Between a robot's shoulder and elbow runs one hollow link, 292 mm from end to end, with four wires inside. Its first end slides over a neck 106.9 mm across, which steps down to 105.9 mm after 11 mm and carries an O-ring of 1.5 mm cord, 106.6 mm across, at 14 mm; the neck is 16 mm long. Twelve M4 countersunk screws hold it 8.5 mm from the end. The other end fits a neck of 86.9 and 85.9 mm with the same lengths, and twelve M3 screws. Both rows stand at the same angles, hole in line with hole, which keeps the shoulder's and elbow's axes parallel. The necks' tapped holes run through to the inside, outboard of the O-rings; a locking patch on each screw seals its thread.

The housings there are 118 and 96 mm across. Rubber bands 18 mm wide cover both screw rows, on seats of 114 and 93 mm. Bending reaches 250 N m at the first end and 120 N m at the second. Coolant must stay out, and sag should be small. Yearly need: 600.

A straight tube with round steps suits a lathe, so it is turned from thick 6061-T6 tube, drilled in a jig and anodised.

The body is 95 mm outside and 85 mm inside. At 250 N m the stress in it is 250,000 × 47.5 / 1.436 million = 8.3 MPa, so the 5 mm wall is there for stiffness. Near the shoulder the tube flares to 118 mm to meet the housing.

Under the bands the wall is 3.5 mm at the large end and 3 mm at the small one. That leaves about 1 mm of metal below each countersink.

The bores follow the stepped necks. Past the screw holes a 20° cone leads to the narrower bore, where the O-ring seals. At the large end the ring stands 106.6 mm across in its groove and the first bore is 107 mm, so it passes the holes' sharp edges untouched.

CAD program (FreeCAD, mm):

```python
"""Upper tube."""

import math

import FreeCAD as App
import Part
from FreeCAD import Vector

UPPER_ARM = 425
EDGE, LEAD_IN = 0.3, 0.5
CLEAR = {3: 3.4, 4: 4.5}
SUNK_HEAD = 2.24  # ISO 10642: head over thread diameter
BORE_CONE = 20
BAND_WIDTH, NECK, NECK_SCREW_AT, SCREW_SINK = 18, 16, 8.5, 0.25
NECK_GUIDE = 11
NECK_STEP = 0.5


class Size:
    """One joint size: its named sizes, and those that follow from them."""

    def __init__(self, r, port, band, bolt, neck_r, neck_screws):
        self.r = r
        self.port = port
        self.band = band
        self.bolt = bolt
        self.neck_r = neck_r
        self.neck_screws = neck_screws
        self.neck_seal_r = self.neck_r - NECK_STEP
        self.sleeve_r = self.r - self.band


LARGE = Size(
    r=59, port=72, band=2,
    # the inside
    bolt=4, neck_r=53.5, neck_screws=12)
MEDIUM = Size(
    r=48, port=61, band=1.5,
    # the inside
    bolt=3, neck_r=43.5, neck_screws=12)
UPPER_TUBE = UPPER_ARM - LARGE.port - MEDIUM.port
UPPER_R, UPPER_FLARE = 47.5, ((27, 9), (44, 22))
UPPER_BORE_R = 42.5


def spaced(count, start=0):
    return [start + 360 * k / count for k in range(count)]


def cone(rise, angle):
    """Length of a lead-in."""
    return rise / math.tan(math.radians(angle))


def round_about(radius, count, z):
    """Places on a cylinder, each looking outward."""
    return [
        App.Placement(Vector(), App.Rotation(Vector(0, 0, 1), angle)) * sideways(radius, z)
        for angle in spaced(count, 180 / count)]


def half_section(outline):
    """A face through (r, z) corners; a third number is the corner's chamfer, or its radius if negative."""
    points = [Vector(corner[0], 0, corner[1]) for corner in outline]
    edges, ends = [], []
    for k, corner in enumerate(outline):
        point = points[k]
        size = corner[2] if len(corner) > 2 else 0
        back = (points[k - 1] - point).normalize()
        ahead = (points[(k + 1) % len(points)] - point).normalize()
        half = back.getAngle(ahead) / 2
        reach = size if size >= 0 else -size / math.tan(half)
        start, end = point + back * reach, point + ahead * reach
        if size > 0:
            edges.append(Part.LineSegment(start, end).toShape())
        elif size < 0:
            middle = point + (back + ahead).normalize() * (-size * (1 / math.sin(half) - 1))
            edges.append(Part.Arc(start, middle, end).toShape())
        ends.append((start, end))
    for k in range(len(ends)):
        edges.append(Part.LineSegment(ends[k - 1][1], ends[k][0]).toShape())
    return Part.Face(Part.Wire(Part.sortEdges(edges)[0]))


def sideways(radius, z):
    """A place on +x that looks outward."""
    return App.Placement(Vector(radius, 0, z), App.Rotation(Vector(0, 1, 0), 90))


def turned(outline):
    return half_section(outline).revolve(Vector(0, 0, 0), Vector(0, 0, 1), 360)


def sleeve_bore(j):
    """From a tube's end inward: past the screw holes a cone leads to the bore on which the neck's O-ring seals."""
    start = NECK_GUIDE + 0.2
    return [(j.neck_r, 0, LEAD_IN), (j.neck_r, start), (j.neck_seal_r, start + cone(NECK_STEP, BORE_CONE))]


def sleeve_end(j, length, outer, bore_r):
    """The end of a tube that goes over a housing's neck, under the band."""
    return [
        (outer, length - BAND_WIDTH, 0.2), (j.sleeve_r, length - BAND_WIDTH), (j.sleeve_r, length, EDGE),
        *[(r, length - z, *edge) for r, z, *edge in sleeve_bore(j)],
        (j.neck_seal_r, length - NECK - 1), (bore_r, length - NECK - 2)]


def upper_tube_outline():
    (low, low_radius), (high, high_radius) = UPPER_FLARE
    return [
        *sleeve_bore(LARGE)[::-1], (LARGE.sleeve_r, 0, EDGE), (LARGE.sleeve_r, BAND_WIDTH),
        (LARGE.r, BAND_WIDTH, EDGE), (LARGE.r, low, -low_radius), (UPPER_R, high, -high_radius),
        *sleeve_end(MEDIUM, UPPER_TUBE, UPPER_R, UPPER_BORE_R), (UPPER_BORE_R, high - 3), (LARGE.neck_seal_r, low - 2)]


def sleeve_screws(j, z):
    return round_about(j.sleeve_r - SCREW_SINK, j.neck_screws, z)


def countersink(j, places):
    head, hole, through = SUNK_HEAD * j.bolt / 2, CLEAR[j.bolt] / 2, j.neck_r - j.sleeve_r - 1
    cutter = turned([(0, through), (hole, through), (hole, hole - head), (head + 1, 1), (0, 1)])
    return [cutter.transformed(place.toMatrix()) for place in places]


tube = turned(upper_tube_outline())
tube = tube.cut(countersink(LARGE, sleeve_screws(LARGE, NECK_SCREW_AT)))
tube = tube.cut(countersink(MEDIUM, sleeve_screws(MEDIUM, UPPER_TUBE - NECK_SCREW_AT)))

result = tube
Part.show(result)
```
